In the gear case that rolls a robot's forearm, this intermediate shaft drives the final wheel. Datum is the inner face of the front bearing, with positive to the rear.

- Final wheel: 59 teeth, module 3, 20°, from +3 to +43 mm, on a parallel axis 114 mm away. It takes 1,000 N·m continuously and 2,000 N·m at peak, in both directions.
- Input wheel, carried on this shaft: bore 40 mm, from +44 to +65 mm. It must not slip or have play.
- Two roller bearings, 25 mm bore and 15 mm wide: from −15 to 0 and from +68 to +83 mm.

The case runs in oil. Play in this mesh shows at the robot's tool. Quantity is 400 a year.

The centre distance fixes the pinion: 2 × 114/3 = 76 teeth together, so 17 here. The shaft then carries 1,000 × 17/59 = 288 N·m, or 576 at peak, and the teeth 11.3 or 22.6 kN.

At the root the pinion is only 43.5 mm thick. Bored for the 40 mm seat it would have less than 2 mm of wall, so I cut it in one piece with the shaft. The teeth are 42 mm wide, 1 mm past the wheel at each end.

I turn the shaft from 16MnCr5, hob it and case-harden it for hard flanks over a tough core. Hardening distorts the teeth by some hundredths of a millimetre, so I grind the flanks afterwards; the mesh has only 0.04 of the module, or 0.12 mm, as backlash. Journals and wheel seat are ground too.

The seat is 0.07 mm over the wheel's bore. Shrunk on, the wheel should hold about 1,070 N·m, still to be tested, and needs no key that could work loose. Short 32 mm collars locate the bearings.

The model, in CadQuery:

```python
"""Roll shaft A. z runs to the rear, and the datum, the front bearing's inner face, is at z = 114."""

import math
import cadquery as cq

BEARING_FIT = 0.01  # k5 shaft over an inner ring
CLOSE_BACKLASH = 0.04  # of the module
MODULE, TEETH, PINION_Z0, PINION_Z1 = 3, 17, 116, 158
WHEEL_Z1 = 179
CASE_FLOOR = 114
CASE_REAR = 182
BEARING_A = (25, 52, 15)
WHEEL_A_SEAT = 40
WHEEL_A_SHRINK = 0.07
EDGE = 0.5


def step(d, z0, z1, free):
    """A turned step from z0 to z1, with a chamfer on each free edge."""
    return cq.Workplane("XY", origin=(0, 0, z0)).circle(d / 2).extrude(z1 - z0).faces(free).edges().chamfer(EDGE)


def tooth_gap():
    """The gap on the x axis that a hob with a tip radius of a quarter module leaves."""
    m, pitch, angle = MODULE, MODULE * TEETH / 2, math.radians(20)
    thinning = CLOSE_BACKLASH * m / 2
    half, nose = math.pi / 4 * m + thinning / 2, m / 4
    land, base = half - m * math.tan(angle) - nose / math.cos(angle), pitch * math.cos(angle)
    flank = []
    for slope in (math.radians(a) for a in (0, 35, 55, 64)):
        along, deep = m * math.tan(slope) + nose * math.sin(slope), pitch - m - nose * math.cos(slope)
        flank.append((math.hypot(along, deep), math.atan2(along, deep) + (land - m * math.tan(slope)) / pitch))
    low, high = max(flank[-1][0] + 0.2 * m, base + 0.02 * m), pitch + 1.4 * m
    for radius in (low + (high - low) * k / 5 for k in range(6)):
        roll = math.acos(base / radius)
        flank.append((radius, half / pitch + math.tan(roll) - roll - math.tan(angle) + angle))
    left = [(r * math.cos(a), r * math.sin(a)) for r, a in flank]
    right = [(x, -y) for x, y in left]
    return (
        cq.Workplane("XY", origin=(0, 0, PINION_Z0))
        .spline(left)
        .lineTo(*right[-1])
        .spline(right[-2::-1], includeCurrent=True)
        .close()
        .extrude(PINION_Z1 - PINION_Z0)
    )


journal = BEARING_A[0] + BEARING_FIT
shaft = (
    step(journal, CASE_FLOOR - BEARING_A[2], CASE_FLOOR, "<Z")
    .union(step(32, CASE_FLOOR, PINION_Z0, "<Z"))
    .union(step(MODULE * (TEETH + 2), PINION_Z0, PINION_Z1, "<Z or >Z"))
    .union(step(WHEEL_A_SEAT + WHEEL_A_SHRINK, PINION_Z1, WHEEL_Z1, ">Z"))
    .union(step(32, WHEEL_Z1, CASE_REAR, ">Z"))
    .union(step(journal, CASE_REAR, CASE_REAR + BEARING_A[2], ">Z"))
)

gap = tooth_gap()
for k in range(TEETH):
    shaft = shaft.cut(gap.rotate((0, 0, 0), (0, 0, 1), 360 * k / TEETH))

result = shaft
```
